- The plate from which a whole manipulator arm hangs and turns, under the lid of a round housing.
- Depths count down from the lid's underside.
- Housing: 137 mm inside.
- A fixed spindle, 25 mm, carries two bearings 25 x 37 x 10 from 4.5 to 24.5 mm; above them it is 28 mm thick. A ring 54 mm across, with four M3 screws on a 45 mm circle, clamps them from below and meets the plate at 19.5 mm.
- Four M5 rods, 52 mm from the axis at −5°, 85°, 175° and 265°, pass on through the lid. Spacers on them end at 13.5 mm, with pilots 8 mm across and 2 long.
- A pinion's bearing, 10 x 19 x 5, fills 8.5 to 13.5 mm, 50 mm from the axis at −30°. It pushes with 175 N.
- Load: 105 N of weight and 28 N m of tilting in work; about 60 N m when the arm is pushed until its joints slip.
- Ten a year.

Everything that must run true to the spindle is cut into one piece. The 37 mm seat is turned 15 mm deep, so that the clamping ring holds the last 5 mm of the bearings. The 34 mm hole above leaves a lip over the outer ring and clears the spindle.

The disc is 134 mm across and 8.8 mm thick. Its top lies 4.7 mm under the lid, the height of a plain M5 nut. Those four nuts hold the arm, and the lid carries none of it. A forced arm loads a rod with about 60 / 0.104 = 580 N, plus 26 N of weight.

Bosses 56 mm across, above and below, give the bearing seat its depth and the M3 threads their metal. Pilot seats and the pinion's seat are milled in one setting from the main bore, which fixes the gears' centre distance. Aluminium 6061-T6 keeps the large disc light.

CAD program (CadQuery, mm):

```python
"""Can top. z counts up from the arm's pitch axis; the lid's underside, from which the depths count down, lies at z = 228.5."""

import math
import cadquery as cq

PITCH = {2: 0.4, 3: 0.5, 4: 0.7, 5: 0.8, 6: 1, 8: 1.25, 12: 1.75}  # ISO 261, coarse
CLEAR = {2: 2.4, 3: 3.4, 4: 4.5, 5: 5.5, 6: 6.6, 8: 9, 12: 13}  # ISO 273, medium
PLAIN_NUT = 4.7
BEARING_6800 = (10, 19, 5)
BEARING_3805 = (25, 37, 10)
EASE = 0.4
CASE_Z = (-28, 59)
CAN_T = 1.5
CAN_Z = (62, 230)
BASE_T = 7
BASE_TOP = CASE_Z[1] + BASE_T
MOTOR_32 = dict(d=32, length=100, boss=16, shaft=6, pcd=26, screw=3)
MOTOR_SHORT = {**MOTOR_32, "length": 88}
ROD_R = 52
ROD_START = -5
SWING_PLATE_T = 8
SPACER_LONG = 110
SPACER_SHORT = 31
PILOT_D = 8
PILOT_L = 2
FRAME_Z = BASE_TOP + SPACER_LONG
FRAME_TOP = FRAME_Z + SWING_PLATE_T
TOP_Z = FRAME_TOP + SPACER_SHORT
TOP_NUT_Z = CAN_Z[1] - CAN_T - PLAIN_NUT
TOP_D = 134
TOP_BOSS_Z = 209
SWING_TEETH = (86, 14)
SWING_MODULE = 1
SWING_ANGLE = -30
SWING_CENTRES = SWING_MODULE * sum(SWING_TEETH) / 2
COLLAR_D = 54
COLLAR_SEAT = 5
COLLAR_LIP_D = 34
COLLAR_PCD = 45


def polar(radius, angle):
    return radius * math.cos(math.radians(angle)), radius * math.sin(math.radians(angle))


def circle_of(count, pcd, start=45):
    return [polar(pcd / 2, start + 360 * k / count) for k in range(count)]


def drills(z, points, d, depth):
    """Cylinders that rise from height z."""
    return cq.Workplane("XY", origin=(0, 0, z)).pushPoints(points).circle(d / 2).extrude(depth)


def lead_ins(z, points, d):
    """Cones that ease the mouths of bores at height z."""
    cone = cq.Solid.makeCone(d / 2 + EASE, d / 2, EASE)
    return (
        cq.Workplane("XY", origin=(0, 0, z))
        .pushPoints(points)
        .eachpoint(lambda loc: cone.moved(loc), useLocalCoordinates=True)
    )


COLLAR_SCREW_AT = circle_of(4, COLLAR_PCD)
RODS = circle_of(4, 2 * ROD_R, ROD_START)
SWING_AT = polar(SWING_CENTRES, SWING_ANGLE)
PINION_SEAT_D = BEARING_6800[1] - 0.02


def make_can_top():
    """The whole arm hangs from this plate, by four nuts under the can; the nuts on the can hold only the can. It carries the pinion's upper bearing."""
    boss_r = (COLLAR_D + 2) / 2
    plate_r = TOP_D / 2
    bearing_r = BEARING_3805[1] / 2
    lip_r = COLLAR_LIP_D / 2
    lip_z = TOP_BOSS_Z + 2 * BEARING_3805[2] - COLLAR_SEAT
    lid_z = CAN_Z[1] - CAN_T

    top = (
        cq.Workplane("XZ")
        .polyline([
            # outside, upward
            (boss_r - EASE, TOP_BOSS_Z),
            (boss_r, TOP_BOSS_Z + EASE),
            (boss_r, TOP_Z),
            (plate_r - EASE, TOP_Z),
            (plate_r, TOP_Z + EASE),
            (plate_r, TOP_NUT_Z - EASE),
            (plate_r - EASE, TOP_NUT_Z),
            (boss_r, TOP_NUT_Z),
            (boss_r, lid_z - EASE),
            (boss_r - EASE, lid_z),
            # bore, downward
            (lip_r + EASE, lid_z),
            (lip_r, lid_z - EASE),
            (lip_r, lip_z + EASE),
            (lip_r + EASE, lip_z),
            (bearing_r, lip_z),
            (bearing_r, TOP_BOSS_Z + EASE),
            (bearing_r + EASE, TOP_BOSS_Z),
        ])
        .close()
        .revolve(360, (0, 0, 0), (0, 1, 0))
    )

    # collar screws: threads at their major diameter; the tap drill goes on
    top = top.cut(drills(TOP_BOSS_Z, COLLAR_SCREW_AT, 3, 6.5))
    top = top.cut(drills(TOP_BOSS_Z, COLLAR_SCREW_AT, 3 - PITCH[3], 6.5 + 2 * PITCH[3]))

    # rods, with seats for the pilots of the short spacers
    top = top.cut(drills(TOP_Z, RODS, CLEAR[5], TOP_NUT_Z - TOP_Z))
    top = top.cut(drills(TOP_Z, RODS, PILOT_D, PILOT_L + 0.5))
    top = top.cut(lead_ins(TOP_Z, RODS, PILOT_D))

    # the pinion's upper bearing
    top = top.cut(drills(TOP_Z, [SWING_AT], PINION_SEAT_D, BEARING_6800[2]))
    top = top.cut(lead_ins(TOP_Z, [SWING_AT], PINION_SEAT_D))
    top = top.cut(drills(TOP_Z, [SWING_AT], MOTOR_SHORT["boss"], TOP_NUT_Z - TOP_Z))
    return top


result = make_can_top()
```
